A wire feeder rides behind a welding robot's elbow, and this part carries it. Measured along the arm from the elbow's axis, forward positive, a flat shelf runs from -66 to 100 mm, with M8 threads at -45 and 35, each 24 mm either side of the centre line. The feeder stands on an insulating block, 80 mm wide, from -298 to -106 mm, which has M6 threads in its underside at -250 and -155, 25 mm either side. The block's underside may lie up to 12 mm above the shelf. Feeder and block weigh 6.5 kg, centred near -176, and see about 15 g when the arm runs into an end stop. Yearly need: 300, for dry workshops with weld spatter.

The load is worst upward, when it bends the part about the rear M8 screws, 131 mm away. At 15 g that is 6.5 × 150 × 0.131 ≈ 128 N m, and the overhanging plate's own 1.3 kg adds about 24. One flat plate fits between shelf and block. At 8 mm thick and 80 mm wide, less two 9 mm holes, its section modulus there is 62 × 8² / 6 = 661 mm³. The stress is about 230 MPa, so S235 with its 235 MPa yield is just enough, without ribs or bends; a 6 mm plate would yield.

The plate is laser-cut, 350 x 80 mm with 8 mm corner radii, then painted. It starts flush with the block's back end and runs to 52 mm, 17 mm past the front screws. Four 9 mm holes take the M8 screws from above. Four 6.6 mm holes let the M6 screws come up from below into the block. All the holes are plain clearance holes, since nothing here needs closer location.

The part in build123d (millimetres):

```python
"""Feeder plate."""

from build123d import *

CLEAR = {3: 3.4, 4: 4.5, 5: 5.5, 6: 6.6, 8: 9, 10: 11, 12: 13.5, 16: 18}  # ISO 273 medium, except M16, for which it gives 17.5
SHELF_SCREWS = [(x, y) for x in (-45, 35) for y in (-24, 24)]
FEEDER_PLATE_T = 8
FEEDER_BACK = -298
FEEDER_SCREWS, INSULATOR_SCREWS = ([(x, y) for x in xs for y in (-25, 25)] for xs in ((-275, -130), (-250, -155)))

with BuildPart() as plate:
    with BuildSketch():
        with Locations(((FEEDER_BACK + 52) / 2, 0)):
            RectangleRounded(52 - FEEDER_BACK, 80, 8)
        with Locations(*SHELF_SCREWS):
            Circle(CLEAR[8] / 2, mode=Mode.SUBTRACT)
        with Locations(*INSULATOR_SCREWS):
            Circle(CLEAR[6] / 2, mode=Mode.SUBTRACT)
    extrude(amount=FEEDER_PLATE_T)

result = plate.part
```
